We need the middle section of a small servo's case. It surrounds the motor and must carry away its heat: 2 W for long periods, up to 18 W in a short stall.

Datum is the centre of the lower joint, z up. The upper joint is at z 15.2 mm. Both neighbours are 20.2 x 40.5 mm outside. Their locating lips, 17.6 x 37.9 mm, enter 0.8 mm from above and 1.8 mm from below. The motor is 17 mm in diameter, upright at y 9.6, and runs right through. A sensor 9.4 mm wide and 11 mm long, with ears 17.4 mm across at its middle, hangs at y -10.1. A circuit board 17.4 x 17 mm lies at y -7.8, its top at z 2. Four 2 mm screws pass at (±7.7, ±17.85) and clamp the stack. A cable boot's neck, 5.4 mm wide, rises to z 0.8 in the -y wall.

The frame opening is 20.7 x 41 mm. Make 50,000 a year, for outdoor use.

Heat decides the material: aluminium, here 6063-T6, which extrudes well. Nearly everything inside runs straight through, so one extruded section gives the 1.2 mm walls, the motor's cradle and the screw channels. It is sawn to 15.2 mm, machined and anodised.

The cradle is bored to 17.2 mm, leaving 0.1 mm round the motor for heat to cross. Its web towards the sensor is 1.2 mm, and the side walls beside the motor are 1.5 mm at the bore's widest, and 1.2 mm at the milled ends. At the sensor's end, short ribs form two open corners that guide the screws. At the motor's end, one slot joined to the bore takes the other two.

Cradle and ribs are milled back 1 mm at the top for the lip. At the bottom they are milled back 2.15 mm, which clears the lower lip and leaves 0.15 mm over the board, so two ribs and the cradle's web keep it down. A notch 5.4 mm wide and 0.8 mm deep takes the boot.

The part in build123d (millimetres):

```python
"""Sleeve."""

from typing import NamedTuple
from build123d import *

WIDTH = 20.2
LENGTH = 40.5
SLEEVE_Z = 5
DECK_Z = 20.2
SLEEVE_CORNER_R = 1
WALL = 1.2
INNER_W, INNER_L = WIDTH - 2 * WALL, LENGTH - 2 * WALL
PORT_D = 2.4  # screw channels in the corners of the sleeve
SCREW_DX, SCREW_DY = INNER_W - PORT_D, INNER_L - PORT_D


class Gear(NamedTuple):
    module: float
    teeth: int
    shift: float
    backlash: float
    z: float  # underside of the teeth
    face: float

    @property
    def pitch_d(self):
        return self.module * self.teeth

    @property
    def tip_d(self):
        return self.module * (self.teeth + 2 + 2 * self.shift)

    @property
    def root_d(self):
        return self.module * (self.teeth - 2.5 + 2 * self.shift)

    @property
    def top(self):
        return self.z + self.face


SHIFT = 0.4
PINION_LASH = 0.01
OUTPUT_LASH = 0.02
FIRST_LASH = 0.06  # the first mesh also takes up the motor's play in its seat
FINE, COARSE = 0.3, 0.4
MOTOR_PINION = Gear(FINE, 12, SHIFT, PINION_LASH, 23.5, 2.2)
WHEEL_1 = Gear(FINE, 46, -SHIFT, FIRST_LASH, 24.5, 1)
PINION_3 = Gear(COARSE, 13, SHIFT, PINION_LASH, 27.6, 3.8)
OUTPUT_WHEEL = Gear(COARSE, 42, -SHIFT, OUTPUT_LASH, PINION_3.z, 3.5)
OUTPUT_Y = -10.1
CENTRE_Y = OUTPUT_Y + (OUTPUT_WHEEL.pitch_d + PINION_3.pitch_d) / 2  # the gear axis between the sensor and the motor
MOTOR_Y = CENTRE_Y + (WHEEL_1.pitch_d + MOTOR_PINION.pitch_d) / 2
MOTOR_D = 17
CRADLE_D, WEB_T = MOTOR_D + 0.2, 1.2
BOARD_T = 1
BOARD_Z = 6
BOARD_PLAY = 0.15
TOP_REBATE, BOTTOM_REBATE = 1, BOARD_Z + BOARD_T + BOARD_PLAY - SLEEVE_Z
BOOT_Z = 4.4
BOOT_NECK_W = 5.4
BOOT_NECK_H = 2.8


def levels(base):
    """Sketch planes by their height in the case, for a piece whose origin lies at the height base."""
    return lambda z, down=False: Plane((0, 0, z - base), x_dir=(1, 0, 0) if not down else (-1, 0, 0), z_dir=(0, 0, -1 if down else 1))


def sleeve_section(cradle_d):
    """The extruded section: a tube with the motor's cradle and four open screw channels."""
    rib = 1.2
    with BuildSketch() as room:
        with Locations((0, (MOTOR_Y - INNER_L / 2) / 2)):
            RectangleRounded(INNER_W, MOTOR_Y + INNER_L / 2, PORT_D / 2)
        with Locations((0, MOTOR_Y)):
            Circle(CRADLE_D / 2 + WEB_T, mode=Mode.SUBTRACT)
        fillet([v for v in room.vertices() if v.Y > 0], 0.7)
        with Locations((0, -(SCREW_DY - PORT_D - rib) / 2)), GridLocations(INNER_W, 0, 2, 1):
            SlotOverall(3, rib, mode=Mode.SUBTRACT)
        with Locations((0, -INNER_L / 2)), GridLocations(SCREW_DX - PORT_D - rib, 0, 2, 1):
            SlotOverall(3, rib, rotation=90, mode=Mode.SUBTRACT)
    with BuildSketch() as cradle:
        with Locations((0, MOTOR_Y)):
            Circle(cradle_d / 2)
        with Locations((0, SCREW_DY / 2)):
            SlotCenterToCenter(SCREW_DX, PORT_D)
        fillet([v for v in cradle.vertices() if v.Y > MOTOR_Y + 1 and abs(v.X) < SCREW_DX / 2 - 1], 0.5)
    with BuildSketch() as section:
        RectangleRounded(WIDTH, LENGTH, SLEEVE_CORNER_R)
        add([room.sketch, cradle.sketch], mode=Mode.SUBTRACT)
    return section.sketch


at, height = levels(SLEEVE_Z), DECK_Z - SLEEVE_Z
with BuildPart() as sleeve:
    extrude(sleeve_section(CRADLE_D), amount=height)
    # cradle and ribs are milled back at both ends, for the lips and the board
    with BuildSketch(at(DECK_Z, down=True)):
        RectangleRounded(INNER_W, INNER_L, PORT_D / 2)
    extrude(amount=TOP_REBATE, mode=Mode.SUBTRACT)
    with BuildSketch(at(SLEEVE_Z)):
        RectangleRounded(INNER_W, INNER_L, PORT_D / 2)
    extrude(amount=BOTTOM_REBATE, mode=Mode.SUBTRACT)
    with Locations((0, -LENGTH / 2, BOOT_Z - SLEEVE_Z)):
        Box(BOOT_NECK_W, 4 * WALL, BOOT_NECK_H, mode=Mode.SUBTRACT)

result = sleeve.part
```
